Two identical pieces close into a square sleeve that leads warm air, at up to 85 °C, out of a heater; design one of them. Measured from the front face of the outlet flange and the duct's axis, the flange has four tabs standing 14 mm forward. Each is 228 mm wide, with its outer face 135.1 mm from the axis and a 1.2 mm radius at its root. Each has two 5 mm holes for plug welds, 82 mm either side of its middle and 7 mm in front of the flange. The sleeve fits over these tabs. At 33.4 mm in front of the flange it meets a transition that is 272 mm square outside, and the outer faces should be flush there. The finished joint must carry the transition and the duct's end. With two in each heater, 1,200 are needed a year.

Splitting the sleeve at opposite corners gives two L-shaped pieces with one bend each. They are the same part, turned half a revolution, and both seams lie on corners where they are easy to reach with a torch.

I use 0.91 mm mild steel, laser cut, folded and welded, then coated with the rest of the outlet. The tabs' outer faces plus this thickness give the 272 mm that the transition needs.

One leg stops just inside the other piece's wall, with a 0.1 mm gap for fitting. The edge at the flange has a notch in each leg, 231 mm wide and 1.4 mm deep. Without it, the edge would ride on the radius at the tabs' roots and the sleeve would not seat on the flange.

Plug welds through the tabs' eight holes, made from inside, hold the sleeve to the flange, so it needs no holes of its own.

CAD program (FreeCAD, mm):

```python
"""Neck half."""

import FreeCAD as App
import Part
from FreeCAD import Vector

T = 1.21
THIN = 0.91
FRONT_X = 14.5
NECK = 136
NECK_X = -22
TAB = 228
GRILLE_T = 1.9
OUTLET_X = FRONT_X - GRILLE_T - T  # front face of the flange

height = OUTLET_X - NECK_X
inside = NECK - THIN
end_y = THIN + 0.1 - NECK


def nearest_edge(shape, point):
    return min(shape.Edges, key=lambda e: e.CenterOfMass.distanceToPoint(point))


profile = Part.makePolygon([
    Vector(NECK, end_y, 0),
    Vector(NECK, NECK, 0),
    Vector(-NECK, NECK, 0),
    Vector(-NECK, inside, 0),
    Vector(inside, inside, 0),
    Vector(inside, end_y, 0),
    Vector(NECK, end_y, 0),
])
neck = Part.Face(profile).extrude(Vector(0, 0, height))
neck = neck.makeFillet(THIN, [nearest_edge(neck, Vector(inside, inside, height / 2))])
neck = neck.makeFillet(2 * THIN, [nearest_edge(neck, Vector(NECK, NECK, height / 2))])

# clears the tabs' bends
notch = Part.makeBox(8, TAB + 3, T + 0.2, Vector(NECK - 4, -(TAB + 3) / 2, 0))
notches = [notch, notch.rotated(Vector(0, 0, 0), Vector(0, 0, 1), 90)]

result = neck.cut(notches)
Part.show(result)
```
